- Props one wing of a grapple tine's shell from the tine's side plate, on the underside.
- Datum: hinge axis and tine mid-plane; sizes (outward, up, sideways) in mm.
- Side plate: its flat outer face is 47.6 sideways.
- Shell: outer face of radius 208 about (-79, -215). This arc ends at -45°, and the curve changes there.
- A matching plate above meets this one along a ridge from (168, -310, 47.6) to (118, -283, 232), and laps 5 mm past it.
- Load: a fifth of the payload, 2 kN, near the wing's edge.
- It drags through scrap and mud.
- Used on both sides of five tines: 600 a year.

A flat triangle reaches the wing with the least steel, and closes a hollow rib together with the plate above. The ridge is given, so what remains is where the foot lands. I put it at -44° on the shell, just before the arc ends, so the whole curved edge lies on one cylinder and fits without grinding. That makes the edge on the side plate nearly 110 mm long.

If this plate alone took 2 kN at 184 mm, the root would see 0.37 kN m. In 6.35 mm S355 that is about 30 MPa in its own plane, so thickness is set by knocks and welding more than by load.

The ridge edge is held back 1.5 mm to leave room for the upper plate's lap and the weld. It is laser-cut with square edges, and one blank turned over serves both sides.

The part in build123d (millimetres):

```python
"""Lower gusset, drawn flat: the origin is the ridge's end at the side plate, x runs along the ridge and y toward the foot.
It is fitted with its thickness on the outside of the hollow rib."""

from math import cos, radians, sin
from build123d import *

T6 = 6.35
T8 = 7.94
T10 = 9.53
HINGE_R, HINGE_Z = 232, 485
TINE_GAP = 76.2
TINE_W = TINE_GAP + 2 * T10
SHELL_CENTRE = Vector(-79, -215)
SHELL_R = 200
GUSSET_RIDGE, GUSSET_TIP, GUSSET_FEET = Vector(168, -310), (-19, 232), (-5, -44)  # tip and feet by angle on the shell


def polar(radius, angle):
    return Vector(radius * cos(radians(angle)), radius * sin(radians(angle)))


def in_station(p, y=0):
    return Vector(HINGE_R + p.X, y, HINGE_Z + p.Y)


def gusset_plane(foot, side=1):
    """The inner face of a gusset: x along the ridge, y toward its foot on the shell."""
    ridge = in_station(GUSSET_RIDGE, side * TINE_W / 2)
    along = in_station(SHELL_CENTRE + polar(SHELL_R + T8, GUSSET_TIP[0]), side * GUSSET_TIP[1]) - ridge
    across = in_station(SHELL_CENTRE + polar(SHELL_R + T8, foot), side * TINE_W / 2) - ridge
    return Plane(origin=ridge, x_dir=along, z_dir=along.cross(across))


foot = GUSSET_FEET[1]
lap = -1.5

plane, edge = gusset_plane(foot), []
for n in range(7):
    p = in_station(SHELL_CENTRE + polar(SHELL_R + T8, GUSSET_TIP[0] + (foot - GUSSET_TIP[0]) * n / 6))
    p = plane.to_local_coords(p + Vector(0, (plane.origin - p).dot(plane.z_dir) / plane.z_dir.Y, 0))
    edge.append(Vector(p.X, p.Y))
corner = edge[-1] * (-max(lap, 0) / edge[-1].Y)
with BuildPart() as plate:
    with BuildSketch():
        with BuildLine():
            Spline(*edge)
            Polyline(edge[-1], corner, *[edge[0] - Vector(0, lap)] * (lap > 0), edge[0])
        make_face()
        if lap < 0:
            split(bisect_by=Plane.XZ.offset(lap), keep=Keep.BOTTOM)
    extrude(amount=T6, dir=(0, 0, 1))

result = plate.part
```
